- Lever arm of a two-handed tube bender; each tool has two, so 16,000 a year.
- Datum: the end that meets the tool's head. There it fits over a steel spigot, 13.4 mm in diameter and 35 mm long, with a shoulder behind. The spigot has two 140° dimples, 1.2 mm deep, 6.5 and 20 mm from the shoulder.
- The other end carries a soft grip, 100 mm long, with a 16.2 mm bore and a 3 mm closed end. It should be stretched on by about 5% and must not creep off.
- The middle of the grip must be at least 250 mm from the datum; the hand pulls there with 200 N.
- Near the datum the other lever passes close: keep within 17.5 mm diameter.
- The whole tool has a 2 kg limit, so mass matters here.
- Wet sites and damp vans.

A tube suits a long arm under bending with a mass limit. Drawn S355, 17 mm across with a 2 mm wall, weighs about 0.23 kg at 310 mm; solid bar would weigh 0.55 kg. The 17 mm diameter also stretches the grip's bore by 5%.

At 310 mm long, with the grip's cap over the end, the hand's middle is at 263 mm. The tube first carries the load alone just past the spigot, where the socket leaves a 1.75 mm wall: 200 N × 228 mm / 290 mm³ is about 157 MPa, under half the yield.

The tube is sawn, and one end is reamed to 13.5 mm for 38 mm. That leaves 0.1 mm of play for retaining compound and 3 mm of depth beyond the spigot. On assembly the wall is punched into both dimples, so the handle can neither turn nor pull off even if the compound fails. The far end is knurled for 15 mm under the grip, and the tube is zinc plated.

CAD program (OpenSCAD, mm):

```openscad
// Handle.

$fn = 96;

HANDLE_D = 17;
HANDLE_L = 310;
HANDLE_EDGE = 0.3;
HANDLE_WALL = 2;
SOCKET_D = 13.5;
SOCKET_L = 38;
SOCKET_SINK = 0.8;
SPIGOT_D = SOCKET_D - 0.1;
DENTS = [6.5, 20];
DENT_DEEP = 1.2;
DENT_D = 7.5;


// A solid of revolution about X, from its [x, radius] corners.
module turned(points) {
    rotate([0, 90, 0])
        rotate_extrude()
            polygon([for (p = points) [p[1], p[0]]]);
}

// The 140 degree cones that a staking punch or a drill's point leaves on top of a round of diameter d.
module dents(d) {
    for (x = DENTS)
        translate([x, 0, d / 2 - DENT_DEEP])
            cylinder(h = DENT_D / 2 * tan(20), r1 = 0, r2 = DENT_D / 2);
}

module handle_blank() {
    r = HANDLE_D / 2;
    bore = HANDLE_D / 2 - HANDLE_WALL;
    socket = SOCKET_D / 2;
    e = HANDLE_EDGE;
    turned([
        [0, socket + SOCKET_SINK], [SOCKET_SINK, socket], [SOCKET_L, socket], [SOCKET_L, bore], [HANDLE_L, bore],
        [HANDLE_L, r - e], [HANDLE_L - e, r], [e, r], [0, r - e]
    ]);
}


difference() {
    union() {
        handle_blank();
        dents(SPIGOT_D);  // the wall, driven into the spigot's dimples
    }
    dents(HANDLE_D);
}
```
